Background: a linear actuator hangs from a hinge at its rear. Just inside, on the same axis, its lead screw turns. One piece is to hold the hinge's screw and support the lead screw's end.

Measured along the axis from the outer end of the seat:
- Gear cover of glass-filled nylon: a 4.5 mm hole from 0 to 4.3 mm. Its inner edge is bevelled to 5.1 mm.
- Hinge screw: M2.5, entering 3.4 mm at most.
- Lead screw: a 2.97 mm journal that begins at 3.6 mm, 630 rpm.
- Thrust bearing's shim: 3 mm bore, 6 mm outside, its face at 5.1 mm.

Loads are 128 N along the axis in both directions, and 190 N in a jam. The hinge screw's tightening must not turn the piece. Greased, -10 to 60 C. 5,000 a year.

The piece needs a strong small thread and a running surface for steel. Phosphor bronze gives both, and a lathe makes it from bar.

The M2.5 thread is 3.4 mm deep. Ahead of it the bore opens to 3.0 mm, leaving the journal 0.03 mm of play. A full-depth hinge screw stops 0.2 mm short of the turning journal.

A 6 mm flange, 0.8 mm thick, sits on the inside. It backs the whole shim in a push, and when the hinge pulls, it bears on the cover, so the press fit carries no axial load. Past the bevelled edge it rests on 7.9 mm² of plastic: 16 MPa at 128 N and 24 MPa in a jam, which glass-filled nylon bears.

The shank is 4.55 mm, 0.05 mm over its hole, and is knurled against turning. A 0.3 mm bevel leads it in.

The part in build123d (millimetres):

```python
"""Mounting bush. Mounting thread and rear bearing of the screw in one. Its shank is knurled, but drawn plain here; its flange holds the pull and backs the thrust bearing."""

from build123d import *

LEAD_IN = 0.3
MOUNT_FLOOR_X = -1
MOUNT_THREAD, MOUNT_THREAD_L, MOUNT_BUSH_D, MOUNT_FLANGE_T = 2.5, 3.4, 4.5, 0.8  # M2.5, the rear mounting thread, for a screw that enters 3.4 at most; its bush is flanged on the inside
END_PLAY = 0.1
OUTPUT_X = 7.2
REAR_THRUST = (3, 6, 2.8)
SHIM_T = 0.2  # picked from 0.05 to 0.35 at assembly, to bring the screw's end play under 0.01
REAR_THRUST_X = OUTPUT_X - END_PLAY - REAR_THRUST[2]
DECK_X = REAR_THRUST_X - SHIM_T - MOUNT_FLANGE_T  # face of the gear cover under the mounting bush's flange
PRESS = 0.05  # interference of the bushes


def outline(plane, points, radius=0):
    anticlockwise = sum(a[0] * b[1] - a[1] * b[0] for a, b in zip(points, points[1:] + points[:1])) > 0
    with BuildSketch(plane) as sketch:
        Polygon(*(points if anticlockwise else points[::-1]), align=None)
        if radius:
            fillet(sketch.vertices(), radius)
    return sketch.sketch


def turned(points):
    """Half section (radius, z) of a round piece."""
    return outline(Plane.XZ, points)


MOUNT_BUSH_L = DECK_X + MOUNT_FLANGE_T - MOUNT_FLOOR_X

tap, shank, flange, bore = MOUNT_THREAD / 2, (MOUNT_BUSH_D + PRESS) / 2, REAR_THRUST[1] / 2, REAR_THRUST[0] / 2
under = MOUNT_BUSH_L - MOUNT_FLANGE_T
section = [(tap, 0), (shank - LEAD_IN, 0), (shank, LEAD_IN), (shank, under), (flange, under), (flange, MOUNT_BUSH_L), (bore, MOUNT_BUSH_L), (bore, MOUNT_THREAD_L), (tap, MOUNT_THREAD_L)]
with BuildPart() as bush:
    revolve(turned(section), Axis.Z)

result = bush.part
```
